The back of a robot's elbow housing is open for wiring; this part closes it and carries two connections for the user. Origin on the elbow axis at mid-width; x forward, z up, in mm.
- Housing: flat rim at x −48, 104 wide, with M4 threads, 10 deep, at y ±46.5, z −28 and 48. The opening inside it is 92 wide, from z −50 to 75.
- Inside, a motor 36 across reaches x −78 at y −7, z −22; plugs and wire loops lie above it.
- An air fitting and a four-pin socket, both M12 × 1 with 15 mm hexagons, must be reached from behind and above.
- When the elbow folds, the cover swings between two cheeks 108 apart and past a box 115 from the elbow axis.
- Wax dust; knocks.
- 450 a year.

The swing decides the shape. The cover is 104 mm wide at the rim, 2 mm clear of each cheek, and narrows toward the back. Its lower corner is rounded 28 mm, and the whole shell stays within 98 mm of the elbow axis, well short of the box at 115.

It bulges 47 mm behind the rim, which leaves about 10 mm behind the motor for air and wires.

Such a deep, doubly curved shell is sand-cast in A356, with 4 mm walls and 18 mm edge radii, then tumbled and painted. Only the rim, the screw notches and the holes are machined.

The upper rear face slopes at 56°, and both fittings sit there in 12.4 mm holes, 36 mm apart, so a spanner goes round each hexagon. The four M4 × 20 screws seat 12 mm above the rim in open notches, with 8 mm in the thread.

What the user plugs in does not clear the box. The slope lies 91 mm from the elbow axis, which leaves 23 mm above it as it swings past, and a straight M12 cable plug stands about 50 mm high. So the controller's designer is asked for a limit for use with a plug or hose fitted: the elbow folds back no further than the forearm in line with the lower arm that carries the box, whichever way that arm leans; there such a plug is still about 25 mm from the box. The limit holds unless the user confirms that both outlets are empty, and it costs the elbow the last 100° of its fold.

CAD program (CadQuery, mm):

```python
"""Elbow cover."""

from math import atan2, cos, sin
import cadquery as cq

DRAFT = 1.2
STOCK = 2
CLEAR, HEAD = 4.5, 7
ELBOW_HALF = 52
ELBOW_BACK = -48
CAP_OUTLINE = [(-10, -57), (-89, -54), (-95, -4), (-84, 38), (-59, 75), (-10, 100)]
CAP_CORNER, CAP_EDGE, CAP_WALL, CAP_SEAT = 28, 18, 4, -60
CAP_SCREWS = [(y, z) for y in (-46.5, 46.5) for z in (-28, 48)]
AIR_OUTLET, USER_OUTLET, PORT_HOLE = (10, 18), (10, -18), 12.4

CAP_NOTCHES = [(1.125 * y, z) for y, z in CAP_SCREWS]
NOTCH_RUN = 0.25 * 46.5
BROW = atan2(CAP_OUTLINE[4][1] - CAP_OUTLINE[3][1], CAP_OUTLINE[4][0] - CAP_OUTLINE[3][0])
BROW_LEVEL = CAP_OUTLINE[3][1] * cos(BROW) - CAP_OUTLINE[3][0] * sin(BROW)


def slots(width, level):
    """The outlines of the screw notches at a level along X."""
    return (
        cq.Workplane("YZ", origin=(level, 0, 0))
        .pushPoints(CAP_NOTCHES)
        .slot2D(NOTCH_RUN + width, width)
    )


def elbow_cap(inset):
    half = ELBOW_HALF - inset
    profile = cq.Workplane("XZ").polyline(CAP_OUTLINE).close()
    if inset:
        profile = profile.offset2D(-inset, "intersection")
    plan = (
        cq.Workplane("XY", origin=(0, 0, -80))
        .polyline([(0, -half - 2), (0, half + 2), (-120, half - 3), (-120, 3 - half)])
        .close()
        .extrude(200)
    )
    front = cq.Workplane("YZ", origin=(ELBOW_BACK, 0, 0)).rect(200, 300).extrude(100)
    return (
        profile.extrude(60, both=True)
        .edges("|Y")
        .fillet(CAP_CORNER - inset)
        .intersect(plan)
        .edges()
        .filter(lambda e: abs(e.Center().y) > 1)
        .fillet(CAP_EDGE - inset)
        .cut(front)
    )


# hollow cap with a drafted boss around each screw
bosses = slots(15, -100).extrude(ELBOW_BACK + STOCK + 100, taper=DRAFT)
room = elbow_cap(CAP_WALL).cut(bosses)
cover = elbow_cap(0).cut(room)

# screw notches
cover = cover.cut(slots(HEAD + 1, -98).extrude(CAP_SEAT + 98))

# screws
screws = (
    cq.Workplane("YZ", origin=(CAP_SEAT - 1, 0, 0))
    .pushPoints(CAP_SCREWS)
    .circle(CLEAR / 2)
    .extrude(ELBOW_BACK - CAP_SEAT + 2)
)
cover = cover.cut(screws)

# user ports
brow = cq.Plane(
    origin=(-BROW_LEVEL * sin(BROW), 0, BROW_LEVEL * cos(BROW)),
    xDir=(cos(BROW), 0, sin(BROW)),
    normal=(-sin(BROW), 0, cos(BROW)),
)
ports = (
    cq.Workplane(brow)
    .pushPoints([AIR_OUTLET, USER_OUTLET])
    .circle(PORT_HOLE / 2)
    .extrude(CAP_WALL + 0.5, both=True)
)
result = cover.cut(ports)
```
